Four of these keep the rollers apart in each gripper's jaw guide, so 12,000 a year. Datum: the centre of the innermost roller, X pointing outward. Six steel rollers, 2.5 mm across and 2.4 long, stand in a row, leaning 45 degrees to alternate sides; the first and last should be 15 to 16 mm apart. They must stay put when the row is handled loose.

The row runs between a jaw and a rail wall with 0.6 mm between them, widened by a 90 degree groove in each along the rollers. The channel's floor lies 2.6 mm below the datum. The row travels 4.5 mm. At one end of travel a fixed plate stands at X 18.95; at the other, the middle plane shared with the opposite row is at X −5.55. Sudden strokes mustn't let the row creep out of place. Lightly greased.

Creep is stopped by length. I run the strip from X −5.35 to 18.75, so at each end of its travel it has just 0.2 mm left before the plate or the middle plane. A sudden stroke can then only push it to where it belongs.

It has to be thin, springy and cheap in thousands, so it is moulded in nylon. A web 0.4 mm thick and 5 mm high runs in the 0.6 mm gap. Along its middle a square core of 1.4 mm, standing on edge, reaches into the grooves and gives the pockets some depth.

The pockets are 2.56 mm across at a pitch of 3.1 mm. At the core's outer edge they close to about 2.1 mm, so a roller snaps in and stays. Each is cut for both leans, so one moulding serves either side of a jaw.

The part in build123d (millimetres):

```python
"""Cage. A web that runs in the gap between jaw and rail, and a square core whose pockets snap round the rollers.

Each pocket takes its roller leaning either way, so one cage serves both sides of a jaw."""

from build123d import *

JAW_STROKE = 9
PIVOT_X = 14
BALL_X = PIVOT_X + JAW_STROKE / 2
RAIL_L = 62
ROLLER_D = 2.5
ROLLER_L = 2.4
END_POCKET_DEPTH = 2
RACE_END = RAIL_L / 2 - END_POCKET_DEPTH
FOOT_IN = -9.2
FOOT_OUT = 12.3
ROW, ROW_PITCH = 6, 3.1
ROW_L = (ROW - 1) * ROW_PITCH
ROW_X = BALL_X + (FOOT_IN + FOOT_OUT - ROW_L - JAW_STROKE / 2) / 2  # inner roller, jaws open
CAGE_T, CAGE_H, CAGE_CORE, CAGE_R, CAGE_PLAY, CAGE_END_PLAY = 0.4, 5, 1.4, 0.2, 0.06, 0.2
CAGE_IN, CAGE_OUT = JAW_STROKE / 2 + CAGE_END_PLAY - ROW_X, RACE_END - CAGE_END_PLAY - ROW_X

with BuildPart() as cage:
    with BuildSketch(Plane.YZ.offset(CAGE_IN)) as section:
        Rectangle(CAGE_T, CAGE_H)
        Rectangle(CAGE_CORE, CAGE_CORE, rotation=45)
        fillet(section.vertices().sort_by_distance((0, 0, 0))[:4], CAGE_R)
    extrude(amount=CAGE_OUT - CAGE_IN)
    for lean in (45, -45):
        with Locations((ROW_L / 2, 0, 0)), GridLocations(ROW_PITCH, 0, ROW, 1):
            Cylinder((ROLLER_D + CAGE_PLAY) / 2, ROLLER_L + CAGE_PLAY, rotation=(lean, 0, 0), mode=Mode.SUBTRACT)

result = cage.part
```
